Keep water and clippings out of a mower's frame where its motor cup moves up and down through the floor. The cup is round, 80 mm across at its underside and 81 mm where it passes the floor. That underside lies 46 mm below the floor's clamping face in the middle position and travels 20 mm either way. At the cup the seal is clamped by six screws on a 67.2 mm circle, at the floor by six on a 126 mm circle inside a recess 142 mm across. At both places 6.2 mm collars round the screws hold the clamped faces 1.6 mm apart. Water comes from the centre at the cup, and from outside at the floor. Height changes are slow but go on for years, outdoors, in 10,000 mowers a year.

A sliding seal on an 80 mm cup would drag and collect grit, so I fold a bellows in EPDM, which stays supple outdoors. It is pressed in a two-part mould and stripped off its core.

Three folds run between radii of 45 and 55.5 mm, with a wall that measures 2.4 mm radially and about 1.3 mm square to its slopes. Laid out along its folds the rubber measures about 72 mm; the lowest position asks for about 65 mm, so it never pulls tight. Inside, the folds clear the cup by about 2 mm.

The flanges are 1.6 mm thick, just filling the gap that the collars set. Only a bead on each, 1.8 mm wide and 0.6 mm high, is squeezed, so six small screws are enough. Each bead lies on the dry side of its screws, at radius 38.4 mm on the cup and 58.2 mm on the floor, so water that follows a screw still meets the seal.

The model, in OpenSCAD:

```openscad
// Boot, in the middle position. Z is the cup's axis and points up from the ground; the floor's clamping face is at z = 118, the cup's underside at z = 72.

$fn = 192;

ROOF_Z = 118;
RECESS_R = 71;
RING_SCREW_R = 63;
RING_SCREWS = polar(RING_SCREW_R, 6);
// collars set the gap for the boot's flanges; only a bead on each is squeezed, with 1.5 N a mm
BOOT_GAP = 1.6;
COLLAR_D = 6.2;
BEAD = [1.8, 0.6];
CUP_Z = 72;
SHIELD_SCREWS = polar(33.6, 6);
BOOT_FOLDS = 3;
BOOT_R = [45, 55.5];
// its flanges, from and to
BOOT_FOOT = [CUP_Z - BOOT_GAP, CUP_Z];
BOOT_HEAD = [ROOF_Z - BOOT_GAP, ROOF_Z];
// each lies on the dry side of its screws
FOOT_BEAD_R = 38.4;
HEAD_BEAD_R = 58.2;

inner = BOOT_R[0];
outer = BOOT_R[1];
f0 = BOOT_FOOT[0];
f1 = BOOT_FOOT[1];
h0 = BOOT_HEAD[0];
h1 = BOOT_HEAD[1];
zs = steps(CUP_Z + 3, ROOF_Z - 5, 2 * BOOT_FOLDS - 1);

function steps(a, b, n) = [for (k = [0 : n]) a + (b - a) * k / n];

function polar(radius, count) =
    [for (k = [0 : count - 1]) radius * [cos(360 * k / count), sin(360 * k / count)]];

function reversed(points) = [for (i = [len(points) - 1 : -1 : 0]) points[i]];

function folds(r0, r1) =
    [for (k = [0 : len(zs) - 1], flat = [-0.3, 0.3]) [k % 2 == 0 ? r0 : r1, zs[k] + flat]];

function bead(r, z) = [
    [r + BEAD[0] / 2, z],
    [r + BEAD[0] / 4, z + BEAD[1]],
    [r - BEAD[0] / 4, z + BEAD[1]],
    [r - BEAD[0] / 2, z]
];

module rod(d, z0, z1, at = [0, 0]) {
    translate([at[0], at[1], z0])
        cylinder(d = d, h = z1 - z0);
}

module boot() {
    difference() {
        rotate_extrude()
            polygon(concat(
                [[28, f0], [inner, f0]],
                folds(inner, outer),
                [[outer - 1.5, h0], [RECESS_R - 2, h0], [RECESS_R - 2, h1]],
                bead(HEAD_BEAD_R, h1),
                [[outer - 3.5, h1]],
                reversed(folds(inner - 2.4, outer - 2.4)),
                [[inner - 2.4, f1]],
                bead(FOOT_BEAD_R, f1),
                [[28, f1]]
            ));
        for (p = SHIELD_SCREWS)
            rod(COLLAR_D + 0.1, f0 - 1, f1 + 1, p);
        for (p = RING_SCREWS)
            rod(COLLAR_D + 0.1, h0 - 1, h1 + 1, p);
    }
}

boot();
```
